Outer shell for each bent arm of a pool cleaner's lifting handle: it closes the arm, gives it its look and encloses a foam float. Positions are (distance from the machine's middle, height above the handle's pivot). The arm's inner frame meets it along a seam through (180, 12), (207, 140), (203, 236), (142, 242) and (77, 228), where the arm's half width is 11, 23, 30, 30 and 26 mm. Small tabs on the frame reach 3 mm past the seam. A 23 mm square bar runs inward at height 230, with a 4 mm cross pin at 100 from the middle that stands out 1.5 mm on both sides. A trim panel lies on the upright part and is screwed through to the frame at heights 96 and 178, with bosses 7 mm across. Lifting loads go through bar and frame, so this shell meets only knocks, sun and pool water.

Sun and looks decide the material: ASA, moulded as a shell with a 2.6 mm wall. The arm turns from upright to level, so a straight pull along either would trap the other. The shell is drawn at 45°, which frees both.

No screw should show. At the top, two legs straddle the square bar and snap over the ends of its cross pin, catching 0.6 mm on each side. Their holes need a small pin from each side of the mould. The legs are 1.1 mm thick at the tip and have 0.25° of draft on each face, which gives 1.1 + 2 × 64 × tan 0.25° = 1.66 mm at the roof, 64% of the wall, so that sink marks stay faint. Legs 1.7 mm thick at the tip with 0.6° of draft would be 3.0 mm at the roof. That is more than the 2.6 mm wall and would leave sink marks on top, where they show. With so little draft, the mould must be polished lengthwise where it forms the legs. Their inner faces are 12.4 mm from the arm's middle plane at the tip: the lead-in that spreads the legs over the pin opens to 13.1 mm there, and with the faces 0.3 mm further in it would leave an edge of 0.1 mm, too thin to mould. That leaves 12.4 + 1.1 − 13.1 = 0.4 mm at the tip and a catch of 13.0 − 12.4 = 0.6 mm, which must be tried on the first mouldings. Lower down, the trim panel clamps the shell: it lies in a recess 1.2 mm deep, and two windows let its bosses through to the frame. The windows and the recess's upper edge slant at 45°, so they leave the mould with the rest.

The edge butts on the frame's seam, and the frame's tabs inside keep the two in line. A flat runs down the top toward the grip.

The part in FreeCAD (millimetres):

```python
"""Shoulder."""

import math
import FreeCAD as App
import Part
from FreeCAD import Vector

DRAFT = 0.6
SLOPE = math.tan(math.radians(DRAFT))
BOTH = (1, -1)
SMALL_BOSS = 7
HANDLE_ROWS = [
    (172, 12, 187, 12, 0.55, 11, 0.30), (173, 29, 196, 29, 0.60, 13, 0.34), (185, 50, 207, 50, 0.58, 15, 0.34),
    (193, 75, 214, 75, 0.52, 17, 0.26), (194, 100, 218, 100, 0.50, 19, 0.20), (191, 138, 222, 142, 0.52, 23, 0.18),
    (186, 167, 225, 184, 0.54, 26, 0.16), (180, 185, 227, 222, 0.55, 29, 0.12), (173, 196, 222, 261, 0.62, 30, 0.08),
    (162, 204, 188, 273, 0.54, 30, 0.06), (143, 209, 141, 274, 0.51, 30, 0.08), (118, 211, 100, 269, 0.47, 29, 0.16),
    (92, 213, 57, 248, 0.42, 26, 0.30)]
HANDLE_WALL, HANDLE_FULL = 2.6, 2.8
FACET = ((57, 248.5), (112, 271.5))                 # the flat on each shoulder that runs down to the grip
GRIP_PIN, GRIP_PIN_Y, GRIP_CATCH = (4, 26), 100, 0.6  # the shoulder snaps over both ends of this spring pin
PANEL_TOP, PANEL_FOOT = (240, 18), (71, 7)          # height and radius of each round end
PANEL_Y, PANEL_DEPTH = 222, 1.2
ARM_SCREWS = ((96, 202), (178, 205))                # height, and where the head bears
GRIP_Z = 230


def polar(r, angle):
    return r * math.cos(math.radians(angle)), r * math.sin(math.radians(angle))


def bearing_of(a, b):
    return math.degrees(math.atan2(b[1] - a[1], b[0] - a[0]))


def tilted(shape, y, z, angle):
    """The shape turned about x, then moved to y and z."""
    place = App.Placement(Vector(0, y, z), App.Rotation(Vector(1, 0, 0), angle))
    return shape.transformed(place.toMatrix())


def outline(w, l, r, z, x=0, y=0):
    """A rectangle with round corners, lying at height z."""
    a, b = w / 2 - r, l / 2 - r
    corners = [Vector(x + a, y + b, z), Vector(x - a, y + b, z), Vector(x - a, y - b, z), Vector(x + a, y - b, z)]
    if not r:
        return Part.makePolygon(corners + corners[:1])
    arcs = [[c + Vector(*polar(r, 90 * k + t), 0) for t in (0, 45, 90)] for k, c in enumerate(corners)]
    edges = []
    for p, q in zip(arcs, arcs[1:] + arcs[:1]):
        edges += [Part.Arc(*p).toShape(), Part.LineSegment(p[2], q[0]).toShape()]
    return Part.Wire(edges)


def pad(w, l, r, root, tip, x=0, y=0, slope=SLOPE):
    """A drafted rib, pad or pocket along z that is w by l at its tip."""
    grow = slope * abs(tip - root)
    return Part.makeLoft([outline(w + 2 * grow, l + 2 * grow, r and r + grow, root, x, y), outline(w, l, r, tip, x, y)], True, True)


def blend(rows, count):
    """Rows at even steps, on smooth curves through the given ones."""
    steps = [max(math.dist(a[:2], b[:2]), math.dist(a[2:4], b[2:4])) for a, b in zip(rows, rows[1:])]
    rates = [[(v - u) / h for u, v in zip(a, b)] for a, b, h in zip(rows, rows[1:], steps)]
    slopes = [rates[0], *([2 * p * q / (p + q) if p * q > 0 else 0 for p, q in zip(a, b)] for a, b in zip(rates, rates[1:])), rates[-1]]
    starts, out = [0], []
    for h in steps:
        starts.append(starts[-1] + h)
    for i in range(count):
        s = starts[-1] * i / (count - 1)
        k = max(n for n in range(len(steps)) if starts[n] <= s)
        t, h = (s - starts[k]) / steps[k], steps[k]
        out.append([(1 + 2 * t) * (1 - t) ** 2 * a + t * (1 - t) ** 2 * h * p + t * t * (3 - 2 * t) * b + t * t * (t - 1) * h * q
                    for a, b, p, q in zip(rows[k], rows[k + 1], slopes[k], slopes[k + 1])])
    return out


def spline(points, start, end):
    """A cubic curve that passes the points at whole parameters, with the given derivatives at its ends."""
    last = len(points) - 1
    factors, sums = [0.0], [start]
    for k in range(1, last):
        factors.append(1 / (4 - factors[-1]))
        sums.append(((points[k + 1] - points[k - 1]) * 3 - sums[-1]) * factors[-1])
    ways = [end]
    for f, g in zip(reversed(factors), reversed(sums)):
        ways.append(g - ways[-1] * f)
    ways = ways[::-1]
    poles = [points[0], points[0] + start * (1 / 3)]
    for k in range(1, last):
        poles.append(points[k] * 2 + ways[k] * (2 / 3) - points[k + 1] + ways[k + 1] * (1 / 3))
    poles += [points[-1] - end * (1 / 3), points[-1]]
    curve = Part.BSplineCurve()
    curve.buildFromPolesMultsKnots(poles, [4] + [1] * (last - 1) + [4], [float(k) for k in range(last + 1)], False, 3)
    return curve.toShape()


def vault(foot, up, half, high, full, lean):
    """Half a section, from one edge of a seam over the crest to the other, and shut along the seam. full: 2 is an ellipse, 6 nearly square; lean is the draft at the seam."""
    across = Vector(1, 0, 0)
    fine = []
    for k in range(201):
        c, s = math.cos(k * math.pi / 200), math.sin(k * math.pi / 200) * (0 < k < 200)
        rise = s ** (2 / full)
        fine.append(foot + across * ((half - lean * high * rise) * math.copysign(abs(c) ** (2 / full), c)) + up * (high * rise))
    run = [0]
    for a, b in zip(fine, fine[1:]):
        run.append(run[-1] + (b - a).Length)
    points = [fine[0]]
    for k in range(1, 14):
        s = run[-1] * k / 14
        i = max(n for n in range(200) if run[n] <= s)
        points.append(fine[i] + (fine[i + 1] - fine[i]) * ((s - run[i]) / (run[i + 1] - run[i])))
    points.append(fine[-1])
    ways = [(up * way - across * lean).normalize() * (run[-1] / 14) for way in BOTH]
    return Part.Wire([spline(points, *ways), Part.LineSegment(points[-1], points[0]).toShape()])


def handle_rows(count=30):
    """Seam point, outward direction, depth of the half outside the seam, half width, side draft, and how much a wall grows where the section lies aslant."""
    rows, out = blend(HANDLE_ROWS, count), []
    for k, (iy, iz, oy, oz, share, wide, lean) in enumerate(rows):
        inner, outer = Vector(0, iy, iz), Vector(0, oy, oz)
        up, deep = (outer - inner).normalize(), (outer - inner).Length
        a, b = rows[max(k - 1, 0)], rows[min(k + 1, count - 1)]
        aslant = 1 / Vector(0, b[2] - a[2], b[3] - a[3]).normalize().cross(up).Length
        out.append((inner + up * (deep * share), up, deep * (1 - share), wide, lean, aslant))
    return out


def handle_vault(row, wall=0.0, past=0.0):
    seam, up, deep, wide, lean, aslant = row
    return vault(seam - up * past, up, wide - wall, deep - wall * aslant + past, HANDLE_FULL, lean)


def handle_body(wall=0.0):
    """The half of an arm outside its seam; with a wall, the room inside, which runs past the seam and both ends."""
    rows, past = handle_rows(), wall / 2
    for end, before in ((0, 1), (-1, -2)):
        rows[end] = (rows[end][0] + (rows[end][0] - rows[before][0]).normalize() * (past / 2), *rows[end][1:])
    body = Part.makeLoft([handle_vault(row, wall, past) for row in rows], True, False, False, 8)
    above = Part.makeBox(80, 180, 20 + wall, Vector(-40, -90, -wall))
    return body.cut(tilted(above, *FACET[0], bearing_of(*FACET)))


def teardrop(grow=0.0):
    """The panel's outline, run through the arm's outer face; its upper edge slants as the shoulder leaves its mould."""
    (top, big), (foot, small) = PANEL_TOP, PANEL_FOOT
    rims = []
    for out in (-20, 20):
        tilt = math.degrees(math.asin((big - small) / (top + out - foot)))

        def rim_point(z, r, angle):
            dx, dz = polar(r, angle)
            return Vector(dx, PANEL_Y + out, z + dz)

        head = [rim_point(top + out, big + grow, angle) for angle in (-tilt, 90, 180 + tilt)]
        toe = [rim_point(foot, small + grow, angle) for angle in (180 + tilt, 270, 360 - tilt)]
        rims.append(Part.Wire([
            Part.Arc(*head).toShape(),
            Part.LineSegment(head[2], toe[0]).toShape(),
            Part.Arc(*toe).toShape(),
            Part.LineSegment(toe[2], head[0]).toShape()]))
    return Part.makeLoft(rims, True, True)


def arm_windows():
    """Slanted openings in the shoulder, through which the panel's bosses reach the frame."""
    return [tilted(pad(SMALL_BOSS + 1, SMALL_BOSS + 2, 2, 9, -9), arm_face(z) - 2, z, -45) for z, _ in ARM_SCREWS]


def across(d, x0, x1):
    """A rod along x, on the axis of the grip bar's pin."""
    return Part.makeCylinder(d / 2, x1 - x0, Vector(x0, GRIP_PIN_Y, GRIP_Z), Vector(1, 0, 0))


def arm_face(z):
    """Distance of the arm's outer face from the middle plane at that height."""
    a, b = next((a, b) for a, b in zip(HANDLE_ROWS, HANDLE_ROWS[1:]) if b[3] >= z)
    return a[2] + (b[2] - a[2]) * (z - a[3]) / (b[3] - a[3])


inside, draw = GRIP_PIN[1] / 2 - GRIP_CATCH, (GRIP_PIN_Y, GRIP_Z, -45)

recess = teardrop(0.15).cut(handle_body(PANEL_DEPTH))
recess = max(recess.Solids, key=lambda s: s.CenterOfMass.y)

# they straddle the grip bar and snap over its pin
left, right = [tilted(pad(1.1, 12, 0, 70, -7, s * (inside + 0.55), slope=0.0044), *draw) for s in BOTH]  # 0.25 degrees of draft, to stay thin at the roof
room = handle_body(HANDLE_WALL / 2).fuse(Part.makeBox(40, 50, 27, Vector(-20, GRIP_PIN_Y - 20, GRIP_Z - 15)))
legs = left.fuse(right).common(room)
legs = legs.cut(across(GRIP_PIN[0] + 0.2, -20, 20))
legs = legs.cut(tilted(pad(2 * inside - 0.8, 20, 0, -7.5, -3, slope=0.27), *draw))

shell = handle_body().cut(handle_body(HANDLE_WALL))
for tool in [recess, *arm_windows()]:
    shell = shell.cut(tool)
shell = shell.fuse(legs).removeSplitter()

result = shell
Part.show(result)
```
